Below a robot's removable back panel, this skin closes the tail and ties its two side skins together. From the centreline and the top of the tail's floor plate: the side skins' inner faces are at ±243 mm and have top flanges reaching in to ±220 mm, the back panel's flange rests 169 mm up, and the outer face leans forward by 10°, passing 7 mm behind the floor's rear edge at floor level. M4 screws come up through the 6 mm floor at ±180 mm, 10 mm in from its edge, and others go up into the panel at ±180 mm, 16 mm in from the outer face; it gets stones and spray, and 50 are needed a year.

The skin has to stand on the floor and carry the panel, so it is a channel: a leaning face with a 25 mm flange turned in at the bottom and at the top. The flanges also stiffen the 2 mm 5052 sheet across its width. It is laser-cut, bent, welded to the side skins and powder-coated with them.

It is 485.6 mm wide, which leaves 0.2 mm at each side for the weld. The flanges end at ±213 mm, so the upper one passes the side skins' own flanges with 7 mm to spare, and the corners are relieved for bending.

The lower flange has two 5.4 mm holes for clinch nuts, because the floor's screws come from below and nobody can hold a nut inside the closed tail. The upper flange has plain 5 mm holes, since the panel carries its own threads.

The part in build123d (millimetres):

```python
"""Back skirt, where it stands on the robot: x = 0 is the centreline, y points rearward and z up from the ground. The floor plate's top is z = 351 and its rear edge y = 1303."""

import math
from build123d import *

SKIN = 2
HALF = 300
BELT_Z = 520
FLANGE = 25
TAIL_HALF = 245
TAIL_END = 1280
TAIL_LEAN = 10
RAIL_H = 40
RAIL_Z = 305
RAIL_TOP = RAIL_Z + RAIL_H
PLAY = 0.2
DECK = 6
DECK_Z = BELT_Z - SKIN
FLOOR_HALF = 215
FLOOR_Y1 = 1303
FLOOR_Z = RAIL_TOP + DECK
X, Y, Z = Vector(1, 0, 0), Vector(0, 1, 0), Vector(0, 0, 1)
SIDES = (1, -1)
CLINCH_HOLE = 5.4
ON_BASE = (Align.CENTER, Align.CENTER, Align.MIN)
CUT = Mode.SUBTRACT


def at(x, y, z, way=Z):
    """A place whose z points along way: the seat of a screw's head, a nut or a bush."""
    return Plane((x, y, z), Y if abs(way.X) > 0.9 else X, way).location


def tail_y(z):
    return TAIL_END - (z - BELT_Z) * math.tan(math.radians(TAIL_LEAN))


HOME = Location()
BACK = Pos(0, TAIL_END, BELT_Z) * Rot(TAIL_LEAN, 0, 0) * Plane((0, 0, 0), -X, Y).location  # the tail's back: y up the slope, z outward
TAIL_FLOOR_SCREWS = [at(x, FLOOR_Y1 - 10, RAIL_TOP, -Z) for x in (-180, 180)]
PANEL_SCREWS = [at(x, TAIL_END - 16, DECK_Z, -Z) for x in (-180, 180)]


def block(x0, x1, y0, y1, z0, z1, mode=Mode.ADD):
    with Locations(((x0 + x1) / 2, (y0 + y1) / 2, (z0 + z1) / 2)):
        Box(abs(x1 - x0), abs(y1 - y0), abs(z1 - z0), mode=mode)


def rounds(d, z0, z1, places=(HOME,), mode=Mode.ADD):
    """A cylinder from z0 to z1 along each place's axis."""
    with Locations(*places), Locations((0, 0, min(z0, z1))):
        Cylinder(d / 2, abs(z1 - z0), align=ON_BASE, mode=mode)


def holes(d, places, depth=20, top=0):
    rounds(d, top, top - depth, places, CUT)


def outline(plane, points):
    """A closed sketch through (u, v) or (u, v, corner radius)."""
    with BuildSketch(plane, mode=Mode.PRIVATE) as sketch:
        corners = [p[:2] for p in points]
        turning = sum(a[0] * b[1] - a[1] * b[0] for a, b in zip(corners, corners[1:] + corners[:1]))
        Polygon(*(corners if turning > 0 else corners[::-1]), align=None)
        for u, v, radius in (p for p in points if len(p) == 3):
            fillet(sketch.vertices().sort_by_distance((u, v, 0))[0], radius)
    return sketch.sketch


def folded(plane, path, t=SKIN, radius=SKIN):
    """The section of a bent sheet that lies to the left of path."""
    ways = [(Vector(*b) - Vector(*a)).normalized() for a, b in zip(path, path[1:])]
    near, far = [], []
    for point, before, after in zip(path, ways[:1] + ways, ways + ways[-1:]):
        inner = Vector(*point) + Z.cross(before + after) * (t / (1 + before.dot(after)))
        turn = before.cross(after).Z
        radii = [(), ()] if abs(turn) < 1e-9 else [(radius + t,), (radius,)] if turn > 0 else [(radius,), (radius + t,)]
        near.append((*point, *radii[0]))
        far.append((inner.X, inner.Y, *radii[1]))
    return outline(plane, near + far[::-1])


def along(x):
    return Plane.YZ.offset(x)


def leaning_panel(low, high):
    """A part of the tail's back, with a flange turned in at the bottom and at the top."""
    extrude(folded(along(SKIN + PLAY - TAIL_HALF), [(tail_y(low) - FLANGE, low), (tail_y(low), low), (tail_y(high), high), (tail_y(high) - FLANGE, high)]), 2 * (TAIL_HALF - SKIN - PLAY))
    for s in SIDES:
        for z, way in ((low, 1), (high, -1)):
            v = (z - BELT_Z) / math.cos(math.radians(TAIL_LEAN))
            with Locations(BACK):
                block(s * (FLOOR_HALF - 2), s * HALF, v - way * 8, v + way * 5, 1, -6, CUT)
                block(s * (FLOOR_HALF - 2), s * HALF, v - 12, v + 12, -SKIN - 1, -2 * FLANGE, CUT)


with BuildPart() as skirt:
    leaning_panel(FLOOR_Z, BELT_Z)
    holes(5, PANEL_SCREWS, 5)
    holes(CLINCH_HOLE, TAIL_FLOOR_SCREWS, 9)

result = skirt.part
```
